Two filters stand on a shelf above the machine's roof. This part ties the shelf's side plates together at the front, carries the shelf's front edge and holds the lid switch.

Datum: left plate's inner face, roof's top, plates' front edges; y runs rearward.

- Right plate: inner face at x 438. Shelf: underside at z 182. All are 10 mm PVC; a weld in PVC bears 4 MPa for good here.
- Filters: 45 N each, at x 155 and 287, y 45. A rear member centred at y 185 shares the load.
- Pipes of 22 mm pass below at the same x, axis z 130. A gear window behind, x 2 to 398, must stay visible.
- Lid magnet: centre x 419, z 25, rear face at y −3, with 2 mm of play. The switch, 28 x 14 x 7 mm, is fitted from behind and closes within 12 mm.

Room temperature, occasional etchant drips. 30 a year.

Shelf, window and switch together suggest an inverted L: a strip under the shelf and one post at the right, routed in one piece from 10 mm PVC that welds to the plates.

The strip is 22 mm deep. The front takes 140/180 of 90 N, or 70 N, which bends it with 4.9 N m between left plate and post. Alone it would see 4,900 / (10 x 22² / 6) = 6 MPa, too much. Welded to the shelf, with 95 mm of that as a flange, it sees about 1.9 MPa. Its lower edge clears the pipes by 19 mm.

The post is 38 mm wide and starts at x 400, just beyond the window. It stands on the roof and puts material behind the lid's magnet.

A switch behind the full 10 mm would be 13 mm from the magnet and would not close. A pocket of 30 x 16 mm, 7 mm deep from the rear, leaves a 3 mm web. The distance is then 6 mm, or 8 mm with the lid pushed forward.

CAD program (FreeCAD, mm):

```python
"""Bracket front, seen from the front: x runs to the right, y up, and z forward from the part's rear face.

The brief's datum lies at x 160, y 850, z 10."""

import math

import FreeCAD as App
import Part
from FreeCAD import Vector


def grown(box, by):
    return box[0] - by, box[1] + by, box[2] - by, box[3] + by


T = 10
ROUT_R = 3.5  # inside corners, for a cutter of 6
MID = 608
IN_MID = MID - T
ROOF = 850
LID_RIM = 12
LID_T = 6
LID_TOP = ROOF + LID_RIM + LID_T
BRACKET_X = 150
SHELF = 1042
BRACKET_RAIL_Z = 1010
POST_X = 560
LID_SWITCH_X, LID_SWITCH_Z, REED_CASE, REED_T = (POST_X + IN_MID) / 2, LID_TOP + 7, (-14, 14, -7, 7), 7


def outline(*points):
    """A closed outline through (u, v), or (u, v, corner radius)."""
    corners = [Vector(p[0], p[1], 0) for p in points]
    edges = []
    ends = []
    for i, p in enumerate(points):
        corner = corners[i]
        if len(p) == 2:
            ends.append((corner, corner))
            continue
        radius = p[2]
        back = (corners[i - 1] - corner).normalize()
        ahead = (corners[(i + 1) % len(corners)] - corner).normalize()
        half = back.getAngle(ahead) / 2
        start = corner + back * (radius / math.tan(half))
        end = corner + ahead * (radius / math.tan(half))
        middle = corner + (back + ahead).normalize() * (radius / math.sin(half) - radius)
        edges.append(Part.Arc(start, middle, end).toShape())
        ends.append((start, end))
    for i in range(len(ends)):
        edges.append(Part.LineSegment(ends[i - 1][1], ends[i][0]).toShape())
    return Part.Face(Part.Wire(Part.sortEdges(edges)[0]))


def rect(u0, u1, v0, v1, r):
    return outline((u0, v0, r), (u1, v0, r), (u1, v1, r), (u0, v1, r))


left = BRACKET_X + T
p = outline((left, BRACKET_RAIL_Z), (POST_X, BRACKET_RAIL_Z, ROUT_R), (POST_X, ROOF), (IN_MID, ROOF), (IN_MID, SHELF - T), (left, SHELF - T)).extrude(Vector(0, 0, T))

# a pocket that brings the lid switch within 8 of its magnet
pocket = rect(*grown(REED_CASE, 1), ROUT_R).extrude(Vector(0, 0, REED_T))
pocket.translate(Vector(LID_SWITCH_X, LID_SWITCH_Z, 0))

result = p.cut(pocket)
Part.show(result)
```
